This part carries a walking platform's gear train; 20 are needed a year. Lengthwise from the toe axle, five 8 mm axles in 608 bearings lie at 0, 52, 162, 214 and 266 mm, the motor at 107 (7 mm higher), and idler pins with 5 mm heads at 26, 85, 129, 188 and 240 (those at 85 and 129 are 0.3 higher); the deck is 33 mm above the axles, with M3 screws at 52, 162 and 266, and the floor 25 below. From the bearings' wheel-side faces, the deck screws stand at 7 mm, the 50 mm motor ends at 13 and the teeth start at 20, 14 mm hubs reach back to the bearings, the 18 mm pinion enters from the motor's side, four 3 mm leads cross under the deck at 86, a gear cover closes the far side on seven M3 screws (15.5 below and 22 above the axles at 26, 188 and 240, and 13 below at 107), a 9 mm square stay from the motor's mount ends at 14 mm and takes a countersunk M3 screw from the gear side (at 127.5, 28.5 above the axles), and each bearing takes up to 650 N.

Only 7 mm lies between motor and teeth, so the body is a 5 mm plate with 1 mm free on each side. The bearings sit further back, in five towers 14 mm deep that rise to the deck and pass the wheel load into it. On a bearing seat, 650 N is 4.2 MPa, which PETG bears.

It prints with the gear side down and the towers up. The bearing seats are bored and the pin seats reamed afterwards, because gear centres need better accuracy than printing gives.

Behind each bearing an 18 mm hole clears the gear's hub and leaves a 2 mm shoulder. A 19.6 mm hole lets the pinion through when the motor is pushed into mesh. 

Three towers hold inserts for the deck screws. A tapered tongue above the toe axle locates the part in the deck, and a notch passes the leads.

The part in build123d (millimetres):

```python
"""Fore-aft drive half.

x runs toward the toe, with the toe axle at x = 132; y runs up from the floor, with the axles at y = 25;
z runs from the wheels toward the gears, with the bearings' wheel-side faces at z = 42.
"""

import math
from build123d import *

WHEEL_D = 50
AXLE_H = WHEEL_D / 2
DECK_T = 12
DECK_TOP = 70
DECK_UNDER = DECK_TOP - DECK_T
TONGUE_L, TONGUE_W, TONGUE_H = 9, 5, 1.5  # locates each drive in the deck
PLAY = 0.2  # between printed pieces
B608 = (8, 22, 7)
SEAT_TIGHT = 0.03
CLEAR = {3: 3.4, 4: 4.5, 5: 5.5}
SUNK_HEAD = {3: 6.72, 4: 8.96, 5: 11.2}  # ISO 10642
INSERT_HOLE_L = 9.5
LUG_W = 33
LUG_H = DECK_UNDER - AXLE_H
STATIONS, MOTOR_X = (-132, -80, 30, 82, 134), -25
BAR_XS = [STATIONS[k] for k in (1, 2, 4)]  # under ball, arch and heel
SIDE_AXLE_YS = (150, 193)
SIDE_MOTOR_Y = 110
MOTOR_D = 50
MOTOR_H = 32
STAY_W = 9  # the stay that ties a motor mount to its drive half
WIRE_D = 3
WIRE_PITCH = 3.2
WIRE_H = 56.5
WIRE_U = 16
WIRE_MID, WIRE_WAY = WIRE_U + 1.5 * WIRE_PITCH, 14.5
MODULE = 1
PINION_Z, GEAR_Z, SMALL_IDLER_Z, LARGE_IDLER_Z = 16, 36, 16, 30
TOWER_T = 42
PLATE_T = 56
COVER_T = 61
FORE_BACK_T = 82
CASE_R, GEAR_ROOM = 21.5, 0.8
GEAR_HUB_T = TOWER_T + B608[2]
GEAR_HUB_D = 14
PIN_HEAD_D = 5
FORE_COVER_SLOTS = [(u, h) for u in (106, -56, -108) for h in (9.5, 47)]
FORE_COVER_SCREWS = FORE_COVER_SLOTS + [(-MOTOR_X, 12)]
FORE_HALF_SCREWS = [(-x, GEAR_HUB_T) for x in BAR_XS]
HALF_TONGUES = {"fore-aft": (-STATIONS[0], DECK_UNDER, GEAR_HUB_T), "sideways": (SIDE_AXLE_YS[1], DECK_UNDER, GEAR_HUB_T)}
SPOKE_ANGLES = (-20, -30, -5, 0, 10, 35, 0)
X, Y, Z = Vector(1, 0, 0), Vector(0, 1, 0), Vector(0, 0, 1)
STANDING = (Align.CENTER, Align.CENTER, Align.MIN)
CUT = Mode.SUBTRACT


def sin(degrees):
    return math.sin(math.radians(degrees))


def cos(degrees):
    return math.cos(math.radians(degrees))


def facing(point, way):
    """A place whose z axis points that way."""
    return Plane(point, z_dir=way).location


def block(xs, ys, zs, mode=Mode.ADD):
    with Locations((sum(xs) / 2, sum(ys) / 2, sum(zs) / 2)):
        Box(abs(xs[1] - xs[0]), abs(ys[1] - ys[0]), abs(zs[1] - zs[0]), mode=mode)


def about(middle, size):
    return middle - size / 2, middle + size / 2


def holes(points, way, d, depth, mouth=None):
    """Holes from these points, with a countersink or lead-in of that mouth."""
    if points:
        with Locations(*[facing(p, way) for p in points]):
            Cylinder(d / 2, depth, align=STANDING, mode=CUT)
            if mouth:
                Cone(mouth / 2, d / 2, (mouth - d) / 2, align=STANDING, mode=CUT)


def seats(points, way, bearing, depth=None, tight=SEAT_TIGHT):
    holes(points, way, bearing[1] - tight, depth or bearing[2], bearing[1] + 0.6)


def insert_holes(points, way, d=3, depth=INSERT_HOLE_L):
    holes(points, way, d + 1, depth)


def hanger(width, height):
    """A bearing tower's outline about its axle: round below, square above."""
    with BuildSketch() as outline:
        Circle(width / 2)
        Rectangle(width, height, align=(Align.CENTER, Align.MIN))
    return outline.sketch


def tongue(point):
    """The tapered tongue on top of a motor mount or bearing tower."""
    with BuildSketch(Plane(point, x_dir=X, z_dir=Y)) as root:
        Rectangle(TONGUE_L, TONGUE_W)
    extrude(root.sketch, TONGUE_H, dir=Y, taper=40)


def tip_r(teeth):
    return MODULE * (teeth + 2) / 2


def between(a, b, teeth_a, teeth, teeth_b, side):
    """The centre of an idler that meshes with the gears at a and b."""
    ra, rb, span = MODULE * (teeth_a + teeth) / 2, MODULE * (teeth_b + teeth) / 2, math.dist(a, b)
    along = (ra * ra - rb * rb + span * span) / (2 * span)
    across, du, dh = side * math.sqrt(max(ra * ra - along * along, 0)), (b[0] - a[0]) / span, (b[1] - a[1]) / span
    return a[0] + along * du - across * dh, a[1] + along * dh + across * du


def meshed(centre, teeth, mate):
    """(centre, teeth, angle) of a gear whose teeth stand in its mate's gaps."""
    way = math.degrees(math.atan2(centre[1] - mate[0][1], centre[0] - mate[0][0]))
    return centre, teeth, way + 180 + 180 / teeth - (mate[2] - way) * mate[1] / teeth


AXLES = [f"fore-aft axle {k}" for k in range(1, 6)] + ["sideways axle 1", "sideways axle 2"]
ROTORS = ["fore-aft rotor", "sideways rotor"]
AXLE_CENTRES = [(-x, AXLE_H) for x in STATIONS] + [(y, AXLE_H) for y in SIDE_AXLE_YS]
IDLERS = {"fore-aft idler 1": (ROTORS[0], 1, LARGE_IDLER_Z, -1), "fore-aft idler 2": (ROTORS[0], 2, LARGE_IDLER_Z, 1),
          "fore-aft idler 3": (AXLES[1], 0, SMALL_IDLER_Z, 0), "fore-aft idler 4": (AXLES[2], 3, SMALL_IDLER_Z, 0), "fore-aft idler 5": (AXLES[3], 4, SMALL_IDLER_Z, 0),
          "sideways idler 1": (ROTORS[1], 5, SMALL_IDLER_Z, -1), "sideways idler 2": (AXLES[5], 6, SMALL_IDLER_Z, 1)}
SHAFTS = {ROTORS[0]: ((-MOTOR_X, MOTOR_H), PINION_Z, 90), ROTORS[1]: ((SIDE_MOTOR_Y, MOTOR_H), PINION_Z, 90)}
for idler, (source, k, teeth, side) in IDLERS.items():
    SHAFTS[idler] = meshed(between(SHAFTS[source][0], AXLE_CENTRES[k], SHAFTS[source][1], teeth, GEAR_Z, side), teeth, SHAFTS[source])
    angle = meshed(AXLE_CENTRES[k], GEAR_Z, SHAFTS[idler])[2]
    SHAFTS[AXLES[k]] = (AXLE_CENTRES[k], GEAR_Z, SPOKE_ANGLES[k] + math.remainder(angle - SPOKE_ANGLES[k], 360 / GEAR_Z))


def centres(drive, kind, t):
    return [(*centre, t) for name, (centre, _, _) in SHAFTS.items() if name.startswith(f"{drive} {kind}")]


MOUNT_H = DECK_UNDER - MOTOR_H
STAY_AT = ((STAY_W - MOTOR_D) / 2, MOUNT_H - STAY_W / 2)


def case_outline(drive, t):
    """The outline that a drive half and its cover share."""
    us = [u for u, _, _ in centres(drive, "axle", t)]
    u0, u1, low = min(us), max(us), AXLE_H - CASE_R
    with BuildSketch(Plane.XY.offset(t)) as outline:
        with BuildLine():
            ThreePointArc((u1, low), (u1 + CASE_R * cos(40), AXLE_H - CASE_R * sin(40)), end := (u1 + CASE_R * cos(9), AXLE_H + CASE_R * sin(9)))
            if drive == "fore-aft":
                ThreePointArc((u0, low), (u0 - CASE_R * cos(40), AXLE_H - CASE_R * sin(40)), start := (u0 - CASE_R * cos(9), AXLE_H + CASE_R * sin(9)))
                Polyline(end, (u1 + LUG_W / 2, DECK_UNDER), (u0 - LUG_W / 2, DECK_UNDER), start)
                Line((u0, low), (u1, low))
            else:
                near = FORE_BACK_T + PLAY
                Polyline(end, (u1 + LUG_W / 2, DECK_UNDER), (near, DECK_UNDER), (near, low + 8), (near + 8, low), (u1, low))
        make_face()
    return outline.sketch


def wire_notch(drive, ts):
    block(about(centres(drive, "rotor", 0)[0][0] + WIRE_MID, WIRE_WAY), (WIRE_H - WIRE_D / 2 - 0.5, DECK_UNDER), ts, CUT)


TOWER = hanger(LUG_W, LUG_H)
drive = "fore-aft"
cover_screws = FORE_COVER_SCREWS
deck_screws = FORE_HALF_SCREWS

with BuildPart() as half:
    extrude(case_outline(drive, PLATE_T), COVER_T - PLATE_T, dir=Z)
    with BuildSketch(Plane.XY.offset(TOWER_T)):
        with Locations(*centres(drive, "axle", 0)):
            add(TOWER)
    extrude(amount=PLATE_T - TOWER_T)
    holes(centres(drive, "rotor", TOWER_T), Z, MOTOR_D + 2, PLATE_T - TOWER_T)
    holes(centres(drive, "rotor", PLATE_T), Z, 2 * (tip_r(PINION_Z) + GEAR_ROOM), COVER_T - PLATE_T)
    seats(centres(drive, "axle", TOWER_T), Z, B608)
    holes(centres(drive, "axle", TOWER_T), Z, GEAR_HUB_D + 4, COVER_T - TOWER_T)
    holes(centres(drive, "idler", COVER_T), -Z, PIN_HEAD_D - SEAT_TIGHT, COVER_T - PLATE_T, PIN_HEAD_D + 0.6)
    holes([Vector(p) + Vector(STAY_AT) for p in centres(drive, "rotor", COVER_T)], -Z, CLEAR[3], COVER_T - PLATE_T, SUNK_HEAD[3])
    tongue(HALF_TONGUES[drive])
    insert_holes([(u, h, COVER_T) for u, h in cover_screws], -Z, depth=COVER_T - PLATE_T)
    insert_holes([(u, DECK_UNDER, t) for u, t in deck_screws], -Y)
    wire_notch(drive, (TOWER_T, COVER_T))

result = half.part
```
